The two halves of a globe's ball meet at the equator, and the joint has to disappear under a neat equator line. Please design that line.

The ball's radius is 160 mm. The printed PVC map skins stop 0.5 mm short of the equator on each side. Behind them, the cemented joint reaches from the equator to 2.25 mm north and shows when the lamp inside is lit. A fixed metal strip passes round the ball at a radius of 169 mm. Fingers turn the ball, so the line will be touched often and mustn't lift. Rooms are dry, and the lamp is only 2.8 W. One a globe makes 30,000 a year.

A printed adhesive PVC film does this with no tool beyond a steel-rule die. It is wrapped round the finished ball with its ends butted, which takes about 1,005 mm.

Width is a compromise. It has to hide 2.25 mm on the north side, so a centred band needs 4.5 mm at the least. That leaves nothing for the hand that lays it: wherever such a tape wanders south, the lit joint shows above it. `TAPE_W` is therefore 6 mm, which allows 0.75 mm of wander, and no more because a flat tape doesn't like a sphere. At its edges the ball has fallen away by only 3² / 320 = 0.028 mm, which soft film still follows without wrinkles.

At 0.2 mm thick it gives fingers little edge to catch, and it leaves 8.8 mm to the metal strip. The band is dark, so the lit joint doesn't show through, and it overlaps each map skin by 2.5 mm, for a good hold.

The model, in CadQuery:

```python
"""Equator tape."""

import cadquery as cq

BALL_R = 160
TAPE_W, TAPE_T = 6, 0.2

result = (
    cq.Workplane("XY")
    .circle(BALL_R + TAPE_T)
    .circle(BALL_R)
    .extrude(TAPE_W / 2, both=True)
)
```
